To prove that a safety valve isn't stuck, the attendant pulls a lever that lifts its spindle. Datum: the lever's pivot, a 6 mm pin.

- Pivot ear: 12.5 mm wide, on a cap 34 mm in diameter, whose axis is 19.5 mm away. Posts 12.5 mm wide stand on both sides of that axis.
- Windows between the posts: they take arms 11 mm deep, sloping 15° down from the pivot at rest, and let them swing up 29°.
- Nut to be lifted: 23 mm in diameter, on the cap's axis, underside 13 mm above the pivot. Keep at least 5 mm free below it at rest. Lift it 3 to 3.5 mm, without pushing the spindle sideways.
- Valve body below: on the lever's side, up to 27 mm from the cap's axis. From 109 mm below the pivot, a tab there reaches 32.5 mm and a screw's head 35.5 mm.

The nut pushes back with 143 N, rising to 224 N. The pull must stay under 100 N, by hand or cord. Nothing may reach more than 100 mm from the cap's axis. The lever falls back by itself. 2,000 a year.

The lever must pass the spindle on both sides, so it is a fork: 22 mm wide with a 13.5 mm gap, which leaves arms of 4.25 mm. The gap is 43 mm long and clears the cap's far side.

Each arm has a hump of 7 mm radius, 22 mm along from the pivot. At rest its top is 5.5 mm above the pivot, which leaves 7.5 mm free. At 29° it reaches 16.5 mm and lifts the nut by about 3.5 mm. Both humps are milled in one set-up, so they meet the nut together and don't bend the spindle.

The handle hangs down, with its eye 64.5 mm out and 96 mm below the pivot. It swings to 89 mm from the cap's axis and falls back by its weight. Full lift takes 224 × 20.3 / 96 = 47 N square to the handle, or 86 N pulled level, before friction. A 5 mm hole takes the cord.

Phosphor bronze, sand cast with a core in the fork, gives this bent shape the strength it needs.

The part in CadQuery (millimetres):

```python
"""Lever. Both humps are milled alike in one set-up, so that they meet the lifting nut together and don't bend the spindle."""

import math
import cadquery as cq

LEVER_DRAFT = 1.2
ARM_SLOPE, ARM_TOP, ARM_UNDER, FORK_L, FORK_W, EYE_D = -15, 7.5, -3.5, 50, 22, 13
HUMP_D, HUMP_AT, HOLLOW_R = 14, (22, 4.3), 6
HANDLE_ROOT_T, HANDLE_T = 7, 4.5
HANDLE_END, HANDLE_EYE_D, CORD_D, ELBOW_X, ELBOW_R, CROOK_R = (64.5, -96), 10.5, 5, 70.5, 22, 8
GAP_W, GAP_L, HUMP_STOCK = 13.5, 43, 1.2
PIN_D = 6
ARM_PLANE = cq.Plane.XY().rotated((0, -ARM_SLOPE, 0))


def round_corner(sketch, x, y, radius):
    """Round the corner of a sketch that is nearest to (x, y)."""
    nearest = cq.selectors.NearestToPointSelector((x, y, 0))
    return sketch.reset().vertices(nearest).fillet(radius).reset()


def outline(*corners):
    """A sketch through (x, y) corners; a third number rounds that corner."""
    face = cq.Sketch().polygon([c[:2] for c in (*corners, corners[0])])
    for x, y, radius in (c for c in corners if len(c) == 3):
        face = round_corner(face, x, y, radius)
    return face


def on_arm(along, across):
    """A point of the lever's arm, seen from the pivot."""
    slope = math.radians(ARM_SLOPE)
    return (
        along * math.cos(slope) - across * math.sin(slope),
        along * math.sin(slope) + across * math.cos(slope),
    )


def lever_casting():
    """The lever before the gap of its fork is cored out and its humps are milled."""
    x, z = HANDLE_END
    inner = x - HANDLE_EYE_D / 2
    slope = math.radians(ARM_SLOPE)
    elbow = (ELBOW_X, ELBOW_X * math.tan(slope) + ARM_TOP / math.cos(slope), ELBOW_R)
    crook = (inner, inner * math.tan(slope) + ARM_UNDER / math.cos(slope), CROOK_R)
    side = (
        outline(on_arm(0, ARM_UNDER), crook, (inner, z), (x + 2, z), elbow, (*on_arm(3.5, ARM_TOP), EYE_D), (0, EYE_D / 2))
        .circle(EYE_D / 2)
        .push([on_arm(HUMP_AT[0], HUMP_AT[1] + HUMP_STOCK)])
        .circle(HUMP_D / 2)
        .push([HANDLE_END])
        .circle(HANDLE_EYE_D / 2)
        .reset()
        .clean()
    )
    hollows = (on_arm(EYE_D / 2, ARM_UNDER), *(on_arm(HUMP_AT[0] + way * HUMP_D / 2, ARM_TOP) for way in (-1, 1)), (x + 2, z + HANDLE_EYE_D / 2))
    for corner in hollows:
        side = round_corner(side, *corner, HOLLOW_R)

    # each half is drafted from the middle of the lever to its cheek
    middle = side.wires().val()
    inset = FORK_W / 2 * math.tan(math.radians(LEVER_DRAFT))
    cheek = middle.offset2D(-inset, "intersection")[0].moved(cq.Location((0, 0, FORK_W / 2)))
    half = cq.Workplane(obj=cq.Solid.makeLoft([middle, cheek]).moved(cq.Location(cq.Plane.XZ())))
    casting = half.union(half.mirror("XZ"))

    plan = [(-EYE_D, FORK_W / 2), (FORK_L - 0.5, FORK_W / 2, 4), (FORK_L + 0.5, HANDLE_ROOT_T / 2, 3), (2 * FORK_L, HANDLE_T / 2)]
    casting = casting.intersect(
        cq.Workplane(ARM_PLANE)
        .placeSketch(outline(*plan, *[(u, -y, *r) for u, y, *r in plan[::-1]]))
        .extrude(-z, both=True)
    )
    cheeks = [face for face in casting.faces().vals() if abs(face.normalAt().y) > 0.05]
    cheek_edges = [e for face in cheeks for e in face.Edges()]
    rim = [e for e in cheek_edges if sum(e.isSame(other) for other in cheek_edges) == 1]
    return casting.newObject(rim).fillet(0.8)


def fork_gap():
    gap = outline((-EYE_D, -GAP_W / 2), (GAP_L, -GAP_W / 2, 3), (GAP_L, GAP_W / 2, 3), (-EYE_D, GAP_W / 2))
    return cq.Workplane(ARM_PLANE).placeSketch(gap).extrude(EYE_D, both=True)


HUMP_FOOT = math.ceil(math.degrees(math.asin((ARM_TOP + HOLLOW_R - HUMP_AT[1]) / (HUMP_D / 2 + HOLLOW_R))))  # where its round begins, in degrees from the arm


def round_hump(radius, angle):
    """A point around the hump's centre, its angle in degrees from the arm."""
    a = math.radians(angle)
    return on_arm(HUMP_AT[0] + radius * math.cos(a), HUMP_AT[1] + radius * math.sin(a))


def hump_milling():
    """The path of the cutter over the humps."""
    near, far = HUMP_D / 2, HUMP_D / 2 + 2 * HOLLOW_R
    return (
        cq.Workplane("XZ")
        .moveTo(*round_hump(far, HUMP_FOOT))
        .threePointArc(round_hump(far, 90), round_hump(far, 180 - HUMP_FOOT))
        .tangentArcPoint(round_hump(near, 180 - HUMP_FOOT), relative=False)
        .threePointArc(round_hump(near, 90), round_hump(near, HUMP_FOOT))
        .tangentArcPoint(round_hump(far, HUMP_FOOT), relative=False)
        .close()
        .extrude(FORK_W, both=True)
    )


lever = (
    lever_casting()
    .cut(hump_milling())
    .cut(fork_gap())
    .copyWorkplane(cq.Workplane("XZ", origin=(0, -FORK_W / 2, 0)))
    .pushPoints([(0, 0)])
    .cskHole(PIN_D, PIN_D + 0.6, 90)
    .pushPoints([HANDLE_END])
    .hole(CORD_D)
)

result = lever
```
